In a screwdriving head, a suction nozzle must give way upward as the screw goes in. This part carries the nozzle and does the sliding.

Sizes on the common axis, heights from the bush's upper end:
- It slides in a bronze bush of 7 bore and 5.4 long, and rests on the bush's upper end.
- A 9 mm bore begins 3.2 mm above the bush. Its ceiling is 12 mm above the bush, and the stroke must be 6.
- A coil spring, 7 outside and 5.6 inside, presses from above with 8 to 15 N.
- The bit passes through with a 3 mm neck; 13.6 mm above the bush it widens to 4.
- Air is drawn up round the neck at 0.7 bar of vacuum.
- The nozzle is a tube, 5.03 outside and 3.6 inside, held from below.

Yearly need 200; it runs dry, several million strokes.

The stroke fixes the lengths. A head 6 mm high under a ceiling at 12 leaves exactly 6 mm to rise. The stem is 14 long: 5.4 in the bush, 6 of stroke, and 2.6 that still shows when it is fully up.

I turn it from 303 stainless, which runs dry in bronze without a coating that could wear through. The stem is 6.92 mm, as a pressed-in bush closes a little and air should not leak past. The head is 8.9 in its 9 mm bore and gives a second guide above the bush.

The through bore is 3.6, the same as the nozzle's. Round the 3 mm neck it leaves 3.1 mm² for the air. From below, a 5.00 mm seat 7 deep takes the nozzle by a press of 0.03, with almost 1 mm of wall round it. At full stroke the top stays 1.6 mm under the thick part of the bit.

CAD program (build123d, mm):

```python
"""Nozzle holder. z points up, and the bush's upper end lies at z = -52.6."""

from build123d import *

RUN = 0.04
THREAD_L = 6
THREAD_CORE = 2.6
SLEEVE_END = -44
HOLDER_BORE = 9
HOLDER_Z = SLEEVE_END - THREAD_L - THREAD_CORE
HOLDER_FLANGE = 6
STEM_D = 7
STEM_L = 14
NOZZLE_D = 5
NOZZLE_BORE = 3.6
NOZZLE_SEAT = 7


def outline(plane, corners):
    """A sketch through corners (u, v), or (u, v, radius) where they are rounded."""
    with BuildSketch(plane) as sketch:
        Polygon(*[c[:2] for c in corners], align=None)
        for c in corners:
            if len(c) > 2 and c[2]:
                fillet(sketch.vertices().sort_by_distance((*c[:2], 0))[0], c[2])
    return sketch.sketch


def turned(rows):
    """A body of revolution about z through rows (diameter, z), or (diameter, z, chamfer)."""
    points = []
    for before, row, after in zip(rows[-1:] + rows, rows, rows[1:] + rows[:1]):
        p, *next_to = (Vector(r[0] / 2, r[1]) for r in (row, before, after))
        points += [p + (q - p).normalized() * row[2] for q in next_to] if len(row) > 2 else [p]
    revolve(outline(Plane.XZ, [(p.X, p.Y) for p in points]), Axis.Z)


top, end, stem = HOLDER_Z + HOLDER_FLANGE, HOLDER_Z - STEM_L, STEM_D - 2 * RUN  # the bush closes a little as it is pressed in
with BuildPart() as holder:
    turned([(NOZZLE_BORE, top), (HOLDER_BORE - 0.1, top, 0.3), (HOLDER_BORE - 0.1, HOLDER_Z), (stem, HOLDER_Z), (stem, end, 0.3),
            (NOZZLE_D, end, 0.3), (NOZZLE_D, end + NOZZLE_SEAT), (NOZZLE_BORE, end + NOZZLE_SEAT)])

result = holder.part
```
